Each machine has two ball-screw axes, and this plate closes the free end of both: 200 a year. It carries the screw's far bearing and stops the carriage on the shorter axis.

Places are (across from the screw, up from the base's back).
- The base's end has M4 threads at (±44, 6) and (±44, 18), and 3 mm dowels at (±44, 12). Whatever the base is mounted on must not touch the plate.
- The screw lies at (0, 27). Its 608 bearing, 22 mm across, is fixed on the shaft and sits 1 to 8 mm beyond the base's end. The screws, up to 378 mm long between the plates, must be free to grow. The shaft ends 10.5 mm out.
- A lid rests at height 55, with screws at ±17.5, 6 mm beyond the base's end. Beyond ±28 its edges hang down to 47.4.
- Two buffers with 6 mm stems sit at (±36, 39). The carriage can push on the pair with 640 N.

The screw is held at its other end, so here the bearing only guides it. Its 22 mm seat is 9 mm deep for a 7 mm bearing, which leaves 1 mm to the floor. A 378 mm screw that warms by 30 K grows about 0.14 mm, so that is ample. A 17 mm hole runs on through the plate.

It is milled from 12 mm aluminium, with the seat and the dowels' hole and slot cut in one set-up, which keeps the screw parallel to the rails. The lower edge stands 0.3 mm clear of the mounting face, so the dowels alone place the plate.

The buffers push 39 mm up while the screws sit low. Tipping about the lower edge, 640 N puts about 630 N on each upper M4, which is light for that size. The top steps down to 46 beyond ±28, under the lid's edges. Two M3 threads hold the lid.

The part in build123d (millimetres):

```python
"""Idle plate. Far end of a module; the 608 bearing floats in it."""

from build123d import *

X = Vector(1, 0, 0)
Z = Vector(0, 0, 1)
SIDES = (-1, 1)
HIGH = (Align.CENTER, Align.CENTER, Align.MAX)
PITCH = {3: 0.5, 4: 0.7, 5: 0.8, 6: 1, 8: 1.25}
CORE = {3: 2.5, 4: 3.3, 5: 4.2, 6: 5, 8: 6.8}
CLEAR = {3: 3.4, 4: 4.5, 5: 5.5, 6: 6.6, 8: 9}
COUNTERBORE = {3: 6, 4: 8, 5: 9.5, 8: 14}
LEAD_IN = 0.5
DOWEL_SLIP = {3: 3.02, 4: 4.02}
DOWEL_ROOM = {3: 4.5, 4: 6.5}
DOWEL_FLOAT = 2
MODULE_HALF = 50
SCREW_W = 27
END_T = 12
COVER_W = 55
COVER_SCREW_V = 17.5
STEP_V, STEP_W, STEP_R = 28, 46, 3
MOUNT_V = 44
END_SCREWS = [(s * MOUNT_V, w) for s in SIDES for w in (6, 18)]
END_DOWELS = [(s * MOUNT_V, 12) for s in SIDES]  # they set the bearings' line parallel to the rails
END_RELIEF = 0.3
BUFFER_V = 36
BUFFER_W = 39
BUFFER_STEM = 6
BEARING_D = 22
FLOATING_B = 7


def at_x(points, x):
    return [(x, y, z) for y, z in points]


def facing(points, out):
    """Places at the points whose z looks out of the work."""
    return [Plane(Vector(p), z_dir=out).location for p in points]


def drilled(points, out, d, depth):
    with Locations(*facing(points, out)):
        Cylinder(d / 2, depth, align=HIGH, mode=Mode.SUBTRACT)


def coned(points, out, d, mouth):
    with Locations(*facing(points, out)):
        Cone(d / 2, mouth / 2, (mouth - d) / 2, align=HIGH, mode=Mode.SUBTRACT)


def tapped(points, out, m, depth):
    """A blind thread, drilled three pitches deeper."""
    drilled(points, out, m, depth)
    drilled(points, out, CORE[m], depth + 3 * PITCH[m])


def counterbored(points, out, m, sink, depth):
    drilled(points, out, CLEAR[m], depth)
    drilled(points, out, COUNTERBORE[m], sink)


def seat(points, out, d, depth):
    """A bore with its lead-in."""
    drilled(points, out, d, depth)
    coned(points, out, d, d + 2 * LEAD_IN)


def reamed(points, out, d, depth):
    """A blind fit, drilled 1 deeper."""
    drilled(points, out, d, depth)
    drilled(points, out, round(d - 0.2, 1), depth + 1)


def slotted(points, out, along, d, length, depth):
    with BuildSketch(*[Plane(Vector(p), along, out) for p in points]) as slots:
        SlotCenterToCenter(length, d)
    extrude(slots.sketch, depth, dir=-out, mode=Mode.SUBTRACT)


def hole_and_slot(pair, out, d):
    """Takes a pair of dowels: the hole locates, and the slot, which points at it, clocks."""
    hole, slot = (Vector(p) for p in pair)
    reamed([hole], out, DOWEL_SLIP[d], DOWEL_ROOM[d])
    slotted([slot], out, slot - hole, DOWEL_SLIP[d], DOWEL_FLOAT, DOWEL_ROOM[d])


def outline(plane, corners):
    """A sketch through the corners; a third number rounds that corner."""
    with BuildSketch() as shape:
        with BuildLine():
            Polyline(*[c[:2] for c in corners], close=True)
        make_face()
        for x, y, r in (c for c in corners if len(c) > 2):
            fillet(shape.vertices().sort_by_distance((x, y, 0))[0], r)
    return plane * shape.sketch


def prism(plane, corners, amount, mode=Mode.ADD):
    extrude(outline(plane, corners), amount, dir=plane.z_dir, mode=mode)


def both_sides(half):
    """The corners of a symmetric outline from those of its right half."""
    return half + [(-c[0], *c[1:]) for c in half[::-1] if c[0]]


END_OUTLINE = both_sides([(MODULE_HALF, END_RELIEF), (MODULE_HALF, STEP_W), (STEP_V, STEP_W, STEP_R), (STEP_V, COVER_W)])


def end_plate_holes(inner, outer, inward):
    """What every end plate has: screws and dowels into the base, two buffers and the cover's threads."""
    counterbored(at_x(END_SCREWS, outer), -inward, 4, 4.5, END_T)
    hole_and_slot(at_x(END_DOWELS, inner), inward, 3)
    seat([(inner, s * BUFFER_V, BUFFER_W) for s in SIDES], inward, BUFFER_STEM, 7)
    tapped([((inner + outer) / 2, s * COVER_SCREW_V, COVER_W) for s in SIDES], Z, 3, 7)


with BuildPart() as plate:
    prism(Plane.YZ, END_OUTLINE, END_T)
    end_plate_holes(0, END_T, -X)
    seat([(0, 0, SCREW_W)], -X, BEARING_D, FLOATING_B + 2)
    drilled([(0, 0, SCREW_W)], -X, 17, END_T)

result = plate.part
```
